Design the input shaft for the bending joint of a robot's wrist. A toothed belt drives it, and it turns the wave generator of an 80:1 gear. Along the shaft, measured from the wrist's centre plane, it meets:

- 24.7 to 29.7: ball bearing, bore 6
- 37.3 to 49.5: wave generator, bore 9, keyway 3 wide and 1.4 deep
- 50.7 to 55.7: ball bearing, bore 10
- 56.5 to 60.5: lip seal for Ø10
- 60.7 to 72: pulley, bore 8, keyway 2 wide and 1 deep; the belt's middle is at 67

A cover's inside lies at 73.5. The joint's peak of 74 N m means 0.93 N m here, before losses, at up to 3,500 rpm with frequent reversals. The belt's working pull is 65 N, plus its tension. Grease inside, dry outside. 400 a year.

Everything on this shaft must run true at 3,500 rpm, so it is turned from C45 bar, with both keyways then milled in one clamping.

The diameters follow the bores: 6, 9, 10 and 8 mm. A Ø12 collar, 1.2 mm long, separates the wave generator from the larger bearing and locates both. Bearing journals are 0.005 mm over size for a light press; the wave generator's and pulley's seats are 0.01 mm under, so those parts slide on. The seal runs on the same Ø10 journal as the bearing.

Keys carry the reversing torque. The pulley's seat is weakest: its 1.2 mm keyway leaves a 6.8 mm round core, and 0.93 N m twists that with 16 × 930 / (π × 6.8³) = 15 MPa. That is low for C45. The shaft ends flush with the pulley at 72, leaving 1.5 mm to the cover. Its whole length is 47.3 mm.

The model, in FreeCAD:

```python
"""J5 shaft."""

import FreeCAD as App
import Part
from FreeCAD import Vector

LEAD_IN = 0.5
JOURNAL = 0.005
CORD_SEAT = 1.2
WRIST_W = 81

# The J5 strain wave component set. The ring seats on z = 0 and the cup hangs below.
CUP_5_WIDTH, CUP_5_LENGTH, CUP_5_HUB_H, CUP_5_SHAFT = 7.5, 33.5, 4.7, 9
CARRIER_WEB = 1.5  # joins the J5 carrier's journal to its sleeve, between the bearing's shoulder and the ring's seat
CUP_5_SEAT = WRIST_W / 2 + CARRIER_WEB  # from the wrist centre
B698, B6800, B686 = (8, 19, 6), (10, 19, 5), (6, 13, 5)
BELT_W = 9
BELT_Y = 67
PULLEY_W = 11.6
PULLEY_FACE = BELT_W + 1

CUP_BOSS_T, CLAMP_T = 4, 5
CUP_5_END = CUP_5_SEAT + CUP_5_HUB_H + CUP_5_WIDTH - CUP_5_LENGTH  # the flexspline's output face
RING_5_TOP = CUP_5_SEAT + CUP_5_WIDTH
PULLEY_HUB = 0.5
PULLEY_SEAT, SHAFT_END = BELT_Y - PULLEY_W / 2 - PULLEY_HUB, BELT_Y + PULLEY_FACE / 2
INPUT_BEARING = RING_5_TOP + CORD_SEAT
CLAMP_5_TOP = CUP_5_END + CUP_BOSS_T + CLAMP_T

# DIN 6885 A: width, length, depth in the shaft
KEY, SMALL_KEY = (3, 10, 1.8), (2, 8, 1.2)


def spun(points):
    """The solid that (radius, z) points sweep about z."""
    corners = [Vector(r, 0, z) for r, z in points]
    face = Part.Face(Part.makePolygon(corners + corners[:1]))
    return face.revolve(Vector(0, 0, 0), Vector(0, 0, 1), 360)


def keyway(z, key=SMALL_KEY, shaft=B698[0]):
    """A key, lying on its floor in the +x side of the shaft."""
    width, length, in_shaft = key
    x = shaft / 2 - in_shaft
    r = width / 2
    low, high = z - length / 2, z + length / 2
    outline = Part.Wire([
        Part.LineSegment(Vector(x, r, low + r), Vector(x, r, high - r)).toShape(),
        Part.Arc(Vector(x, r, high - r), Vector(x, 0, high), Vector(x, -r, high - r)).toShape(),
        Part.LineSegment(Vector(x, -r, high - r), Vector(x, -r, low + r)).toShape(),
        Part.Arc(Vector(x, -r, low + r), Vector(x, 0, low), Vector(x, r, low + r)).toShape(),
    ])
    return Part.Face(outline).extrude(Vector(width, 0, 0))


start = CLAMP_5_TOP - B686[2]
clamp_end = CLAMP_5_TOP + 2

# Radii of the steps, from the start up
tail = (B686[0] + JOURNAL) / 2
shoulder = 8 / 2
cup_seat = (CUP_5_SHAFT - 0.01) / 2
collar = 12 / 2
journal = (B6800[0] + JOURNAL) / 2  # for bearing and seal
pulley_seat = (B698[0] - 0.01) / 2

# Each standing edge is broken by a lead-in
shaft = spun([
    (0, start),
    (tail - LEAD_IN, start),
    (tail, start + LEAD_IN),
    (tail, CLAMP_5_TOP),
    (shoulder - 0.3, CLAMP_5_TOP),
    (shoulder, CLAMP_5_TOP + 0.3),
    (shoulder, clamp_end),
    (cup_seat, clamp_end + cup_seat - shoulder),
    (cup_seat, RING_5_TOP),
    (collar - 0.4, RING_5_TOP),
    (collar, RING_5_TOP + 0.4),
    (collar, INPUT_BEARING - 0.3),
    (collar - 0.3, INPUT_BEARING),
    (journal, INPUT_BEARING),
    (journal, PULLEY_SEAT - 0.3),
    (journal - 0.3, PULLEY_SEAT),
    (pulley_seat, PULLEY_SEAT),
    (pulley_seat, SHAFT_END - LEAD_IN),
    (pulley_seat - LEAD_IN, SHAFT_END),
    (0, SHAFT_END),
])

keyways = [keyway(CUP_5_SEAT + 1.5, KEY, CUP_5_SHAFT), keyway(BELT_Y)]

result = shaft.cut(keyways)
Part.show(result)
```
